Inside a nose strut, oil is driven through a hole in the piston to damp the stroke. This plug closes the piston's hollow top and contains that hole. The piston is 72 mm across; at 1 m/s the oil should resist with about 5 kN. From its top face downward, the piston has an M52 x 1.5 thread between 2 and 14 mm, a 50.4 mm relief from there to a shoulder at 18 mm, and a smooth 48 mm bore from 18 mm on. A floating separator, 47.9 mm across and flat on top, has oil above it and nitrogen below. It rises in that bore and must be stopped 28 mm below the top face. Nothing may stand above that face. Up to 80 bar can act across the plug, and it must unscrew for service. Two are needed a year.

The hole comes first. At 1 m/s the 72 mm piston drives oil through an 11 mm hole at 43 m/s. The hole is over two diameters long, so its flow coefficient is about 0.8, and that costs ½ × 870 × (43 / 0.8)² = 1.26 MPa, or 5.1 kN on the piston. A 12 mm hole would give only 3.6 kN, 28% short of 5 kN. A drop test can correct the size by a change of plug.

The plug screws in flush with the top. 80 bar on its 52 mm is 17 kN, which 9 mm of engaged thread carries at under 20 MPa. A skirt 47.6 mm across enters the smooth bore and ends 28 mm down, where it stops the separator.

If the skirt ended in a plain flat face, the separator would shut the hole there, flat face on flat face. Oil from above could press at first only on the hole's 12 mm mouth, a sixteenth of the separator's face, and might need up to 16 times the nitrogen's pressure to push it off. A strut that touched down in that state would be almost rigid. The underside therefore has a recess 40 mm across and 2 mm deep, and only the rim round it stops the separator; the oil presses on 70% of the face at once, and 1.4 times the nitrogen's pressure is enough.

It is turned from aluminium 7075-T6, which is strong enough and light, and hard anodised against wear by the oil and the separator. Two blind 5 mm holes, 34 mm apart, take a pin spanner without standing above the face.

The part in CadQuery (millimetres):

```python
"""Orifice plug. Its top is flush with the nose piston's; its skirt stops the separator."""

import cadquery as cq

SLIDER_BORE = {"main": 42, "nose": 48}
ORIFICE, ORIFICE_THREAD, ORIFICE_SEAT, ORIFICE_LONG = 11, 52, 18, 28  # the plug in the nose piston
RECESS_D, RECESS_DEEP = 40, 2  # in its underside, so that the separator can't shut the hole


def turned(*profile):
    """A round piece about z, from its half section (radius, z)."""
    return cq.Workplane("XZ").polyline(profile).close().revolve(360, (0, 0, 0), (0, 1, 0))


def spanner_holes():
    hole = turned((0, 0), (2.5, 0), (2.5, -6), (0, -7.5)).val()
    return cq.Workplane("XY").pushPoints([(34 / 2, 0), (-34 / 2, 0)]).eachpoint(lambda loc: hole.moved(loc))


thread, skirt = ORIFICE_THREAD / 2, SLIDER_BORE["nose"] / 2 - 0.2
bore, recess = ORIFICE / 2, RECESS_DEEP - ORIFICE_LONG
plug = turned(
    (bore + 0.5, 0), (bore, -0.5),
    (bore, recess + 0.5), (bore + 0.5, recess),
    (RECESS_D / 2, recess), (RECESS_D / 2, -ORIFICE_LONG),
    (skirt - 1, -ORIFICE_LONG), (skirt, 1 - ORIFICE_LONG),
    (skirt, -ORIFICE_SEAT), (thread - 1, -ORIFICE_SEAT), (thread - 1, -12),
    (thread, -11), (thread, -1), (thread - 1, 0),
)

result = plug.cut(spanner_holes())
```
